Connects a griddle's gas pipe to its pressure regulator. Datum: the pipe's end, on its axis; y rearward.

- Pipe: mild steel, 26.9 mm outside, 4 mm wall. It is bent at a right angle, with an arm 645 mm long, and ends at y = 0.
- Regulator: 3/4-14 NPT female. It takes 14 mm of thread when tight and must stand at least 15 mm behind the hot flue, whose rear face is at y = 8.
- Load: the gas hose pulls down with 150 N, 74 mm behind the regulator's mouth.
- Gas at low pressure; the joints must be leak-tight for life.
- 2,000 a year.

The taper thread should be cut on a lathe, but a bent pipe with a 645 mm arm cannot spin in one. So the thread goes on a short separate piece, turned from the same mild steel pipe and welded to the end. The bore stays 18.9 mm, so the gas meets no step.

It is 45 mm long. With 14 mm screwed in, the regulator's mouth stands at y = 31, 23 mm behind the flue. The thread is 20 mm long, and the plain part keeps the weld away from it. A 1.8 mm chamfer starts the thread.

The thick wall leaves about 2 mm under the thread's root at the tip. At the regulator's mouth the hose gives 150 × 74 = 11.1 N m, or about 13 MPa at the root. Heat-resisting paint protects the outside; the thread is masked.

The model, in FreeCAD:

```python
"""Inlet nipple. z = 0 is its threaded tip, at the brief's y = 45; z runs forward, to the weld at the pipe's end."""

import FreeCAD as App
import Part
from FreeCAD import Vector

NPT_34_D = 26.67
PIPE_D = 26.9
PIPE_WALL = 4
INLET_L, INLET_CHAMFER = 45, 1.8


def turned(*profile):
    """A solid of revolution about z, from (radius, z) points."""
    points = [Vector(r, 0, z) for r, z in profile]
    face = Part.Face(Part.makePolygon(points + points[:1]))
    return face.revolve(Vector(0, 0, 0), Vector(0, 0, 1), 360)


INLET_PROFILE = [(NPT_34_D / 2 - INLET_CHAMFER, 0), (NPT_34_D / 2, INLET_CHAMFER), (NPT_34_D / 2, INLET_L)]

bore = PIPE_D / 2 - PIPE_WALL

result = turned((bore, 0), *INLET_PROFILE, (bore, INLET_L))
Part.show(result)
```
